Two steel guide pins in a fibre ferrule line up the mating plug, and unplugging tries to drag them out. This part keeps them in.

1. The ferrule's rear face is 7.0 x 3.0 mm. Measure from its centre.
2. The pins are 0.7 mm thick and stand at ±2.3 mm. Just behind the face each has a neck, 0.4 mm thick and 0.22 mm long, then a full-size head.
3. A fibre ribbon, 3.1 x 0.3 mm, leaves the face at its centre. Pins and ribbon are already in place when this part goes on, so it must come from the side.
4. A housing ceiling lies 0.2 mm over the ferrule's upper edge, and a rib nominally 0.35 mm behind the fitted part. The port that holds the ferrule is bonded in up to 0.25 mm forward or back of its nominal place, so the gap to the rib runs from 0.1 to 0.6 mm.
5. 200,000 a year are needed.

A neck 0.22 mm long leaves room for thin sheet only: 0.2 mm spring-hard stainless 301, stamped flat.

It is a comb that drops over pins and ribbon from above. Two slots, 0.5 mm wide, take the necks and hold back the 0.7 mm heads by 0.1 mm a side. Between them a 3.3 mm slot clears the ribbon and goes 0.4 mm past the centre, so the fibres don't touch its end. The webs between the slots are 0.4 mm, twice the sheet's thickness, which a punch can still cut cleanly.

The outline matches the ferrule's 7.0 x 3.0 mm face. The ceiling then keeps the comb from rising more than 0.2 mm, so it needs no glue or clip. It can slide back to the rib, by 0.6 mm at most, and the pins with it. They stand 2.2 mm out of the ferrule's front, so at least 1.6 mm is left to enter the plug; I accept that.

The model, in FreeCAD:

```python
"""Pin keeper. The origin is the centre of the ferrule's rear face, and z points away from the ferrule.
Drawn upside down: the slots open to +Y, which is down once fitted."""

import FreeCAD as App
import Part
from FreeCAD import Vector

PLAY = 0.1
COLLAR_W = 7.0
COLLAR_H = 3.0
PIN_PITCH = 4.6
PIN_NECK = 0.4
KEEPER_T, KEEPER_R, KEEPER_SLOT, KEEPER_GAP, KEEPER_DIP = 0.2, 0.3, PIN_NECK + PLAY, 3.3, 0.4


def rounded_plate(width, height, radius, y=0):
    box = Part.makeBox(width, height, KEEPER_T, Vector(-width / 2, y - height / 2, 0))
    upright = [e for e in box.Edges if abs(e.Vertexes[0].Z - e.Vertexes[1].Z) > KEEPER_T / 2]
    return box.makeFillet(radius, upright)


plate = rounded_plate(COLLAR_W, COLLAR_H, KEEPER_R)

gap = rounded_plate(KEEPER_GAP, COLLAR_H + 2 * KEEPER_DIP, 0.2, COLLAR_H / 2)

r = KEEPER_SLOT / 2
slot_end = Part.Arc(Vector(-r, 0, 0), Vector(0, -r, 0), Vector(r, 0, 0)).toShape()
slot_sides = Part.makePolygon([
    Vector(r, 0, 0),
    Vector(r, COLLAR_H, 0),
    Vector(-r, COLLAR_H, 0),
    Vector(-r, 0, 0),
])
slot = Part.Face(Part.Wire([slot_end] + slot_sides.Edges)).extrude(Vector(0, 0, KEEPER_T))
slots = [slot.translated(Vector(x, 0, 0)) for x in (-PIN_PITCH / 2, PIN_PITCH / 2)]

result = plate.cut([gap] + slots)
Part.show(result)
```
